Power in our drone runs round the hopper in a ring and is tapped at junction blocks. Design the conductor that joins the leads of one polarity inside a block.

It lies in a channel 70 mm long, 22.4 mm high and 8.4 mm deep, open at both ends, which is later filled with resin. At the channel's middle it rests on a seat 10 mm wide with a 3.6 mm peg, and a pad presses on it from the other side. At each end there enter:

- one ring lead: 8 mm over its jacket, 5 mm conductor
- one controller lead: 4 mm jacket, 2.5 mm conductor
- in three blocks of the four, at one end or the other, a feed lead of up to 8 mm, 5 mm conductor

Leads are soldered, and 13 mm of each jacket must lie in the resin. Expect 60 A steadily and 200 A for seconds. Yearly: 192.

Three jackets of 8, 4 and 8 mm add up to 20 mm in a channel of 22.4 mm, so the leads can only lie one above the other. The bar follows from that: each lead gets its own slot, at +7.8, +1.7 and -6.5 mm from the middle, and the jackets just clear each other.

The slots are as wide as the conductors, 2.5 and 5 mm, and 14 mm deep. A conductor is soldered along both sides. Both ends are alike, so one bar serves every block, whichever side its feed comes from.

A length of 44 mm leaves 13 mm of channel at each end for the jackets. Between the slots' roots 16 mm stay solid for seat and pad, with a 4 mm hole for the peg.

I laser-cut it from 2 mm copper and tin it for soldering. Beside the hole 36 mm² remain: 1.7 A/mm² steadily and 5.6 A/mm² at peak.

The model, in FreeCAD:

```python
"""Bus bar."""

import FreeCAD as App
import Part
from FreeCAD import Vector

BAR = (2, 44, 22)  # bus bar
BAR_SLOTS = {"tap": (7.8, 2.5), "ring": (1.7, 5), "feed": (-6.5, 5)}  # height and width; each conductor lies in a slot of its own, and is soldered along both sides
BAR_SLOT_DEPTH = 14
BAR_PEG = 4
SIDES = (1, -1)


def rounded_plate(length, width, radius, x=0, y=0):
    plate = Part.makeBox(length, width, BAR[0], Vector(x - length / 2, y - width / 2, 0))
    corners = [e for e in plate.Edges if e.BoundBox.ZLength > BAR[0] / 2]
    return plate.makeFillet(radius, corners)


bar = rounded_plate(BAR[1], BAR[2], 0.5)
cutters = [Part.makeCylinder(BAR_PEG / 2, BAR[0])]
for height, width in BAR_SLOTS.values():
    for side in SIDES:
        cutters.append(rounded_plate(2 * BAR_SLOT_DEPTH, width, 1, side * BAR[1] / 2, height))
bar = bar.cut(cutters)

result = bar.removeSplitter()
Part.show(result)
```
